Job: a raised blue accent on each flank of a white reception robot's torso, at most 60 high and 30 wide, leaning slightly to the rear.

Where it goes, measured from the accent's centre on the flank:
- The flank is a 3 mm wall, curved R110 in plan, and leans inward by 1.5 degrees toward the top.
- Two holes of 3.3 mm lie 9 above and 9 below the centre, on a line that leans 6 degrees to the rear. The left and right flanks are mirror images.
- Behind the wall there is free room.
- The robot's base stands out 9.2 further than the flank. The accent must stay within that, so that it never touches a door frame first.

A hand carrying the robot may drag on it with 30 N. It lives indoors and is wiped often. The yearly need is 2,000, two for each robot.

The one real question is left and right. The flanks mirror each other, but the accent's own outline is symmetric about its upright line. If its back fits the flank with 0.15 mm of glue gap, the same piece can lean 6 degrees either way, and one mould serves both sides.

It is injection moulded in ABS and painted blue. The dome is about 51 x 22 where it meets the flank, fullest in its upper part, and 8.4 proud, which stays inside the base's 9.2. It is hollow, with walls of 2 to 3 mm, because a solid lump would sink as it cools.

Two pegs, 3 across and 18 apart, pass the wall and place the piece while the glue sets. The glue carries the 30 N: on about 250 mm² of rim that is 30 / 250 = 0.12 N/mm². The pegs are a poor reserve. They stand free for up to 6 mm between the dome and the wall, so without glue they would bend at 15 N x 6 mm / 2.9 mm³ = 31 N/mm², and ABS yields at about 40. Straight and loose in their holes, they also wouldn't keep the piece from coming off. The plastic enters at the tip of one peg, so the gate's mark ends up inside the torso.

CAD program (CadQuery, mm):

```python
"""Side oval."""

import math
import cadquery as cq

SEAM_Z = 62
TORSO_DRAFT = 1.5
FLANK_R = 110
OVAL_Z = 128
OVAL_WALL = 2
PEG_D, PEG_L, PEG_PITCH, PEG_ROOTS = 3, 4.5, 18, (5.2, 6.8)
OVAL_ROWS = [(-2, 57, 24, 0), (1, 49, 21, 0.5), (3.7, 40, 18, 2), (6, 29, 13.5, 4), (7.7, 17, 8, 6.5), (8.4, 7, 3.2, 8)]  # out, high, wide, up
GLUE_GAP = 0.15


def tan(degrees):
    return math.tan(math.radians(degrees))


def pair(pitch):
    return [-pitch / 2, pitch / 2]


def post(d, z0, z1, draft=0.75):
    """A round post or pin that is d across at its tip z0 and widens toward its root z1."""
    wide = d / 2 + abs(z1 - z0) * tan(draft)
    return cq.Workplane(obj=cq.Solid.makeCone(d / 2, wide, abs(z1 - z0), cq.Vector(0, 0, z0), cq.Vector(0, 0, z1 - z0)))


def oval_form(inset):
    rows = []
    for out, high, wide, up in OVAL_ROWS if not inset else OVAL_ROWS[:-1]:
        centre = cq.Vector(0, up, out - inset * max(out, 0) / OVAL_ROWS[-1][0])
        rows.append(
            cq.Wire.makeEllipse(wide / 2 - inset, high / 2 - 1.5 * inset, centre, cq.Vector(0, 0, 1), cq.Vector(1, 0, 0))
        )
    return cq.Workplane(obj=cq.Solid.makeLoft(rows))


def oval_bed():
    """The torso's flank as the oval meets it, with a glue gap that lets one oval lean either way."""
    radius = FLANK_R - (OVAL_Z - SEAM_Z) * tan(TORSO_DRAFT)
    reach = OVAL_ROWS[0][1]
    lean = reach * tan(TORSO_DRAFT)
    return cq.Workplane(
        obj=cq.Solid.makeCone(
            radius + lean, radius - lean, 2 * reach, cq.Vector(0, -reach, GLUE_GAP - radius), cq.Vector(0, 1, 0)
        )
    )


def make_side_oval():
    oval = oval_form(0).cut(oval_form(OVAL_WALL)).cut(oval_bed())
    for y, root in zip(pair(PEG_PITCH), PEG_ROOTS):
        oval = oval.union(post(PEG_D - 0.1, -PEG_L, root, 0.6).translate((0, y, 0)))
    return oval


result = make_side_oval()
```
